- Keeps a guide roller's bearing off the steel upright that carries its axle, and passes the axle nut's clamping force.
- Along the axle, from the roller's middle: the bearing's inner ring ends at 44 mm, the upright's face is at 55 mm.
- The axle is 11.98 mm in diameter here. The inner ring measures 12 mm in the bore and 18.4 mm outside, and the outer ring must not be touched.
- The upright's hole is 10.2 mm and lies 1 mm off the bearing's axis.
- Clamping force: about 15 kN from an M10 nut.
- Needed: 1,600 a year, in dry powder dust.

The gap fixes the length at 11 mm; what I choose is the ring's section. The bore is 12.2 mm, an easy slide on the axle. That also suits the off-centre hole in the upright: its far edge lies 5.1 + 1 = 6.1 mm from the spacer's axis, exactly the bore's radius, so the whole end face still lands on steel.

Outside I stay under the inner ring's 18.4 mm with bar of 17.46 mm, used at its drawn size. The section is then 123 mm2, and 15 kN presses it with 122 MPa, which cold-drawn free-cutting steel carries. Drilled and parted from bar, the piece needs only its burrs tumbled off before plating, so that both ends seat flat, and at 1,600 a year the short chips matter. Zinc plating keeps rust away.

The part in build123d (millimetres):

```python
"""Short spacer. z = 0 is its end on the upright, 55 mm from the roller's middle; z points to the roller."""

from functools import cache
from build123d import *

ANGLE_AT = 55
BEARING_W = 10
BEARING_AT = 34
SPACER_D, SPACER_BORE = 17.462, 12.2


def tube(d, bore, length, bevel=0.0):
    with BuildPart() as part:
        with BuildSketch():
            Circle(d / 2)
            Circle(bore / 2, mode=Mode.SUBTRACT)
        extrude(amount=length)
        if bevel:
            chamfer(part.edges().filter_by(GeomType.CIRCLE), bevel)
    return part.part


@cache
def make_short_spacer():
    return tube(SPACER_D, SPACER_BORE, ANGLE_AT - BEARING_AT - BEARING_W)


result = make_short_spacer()
```
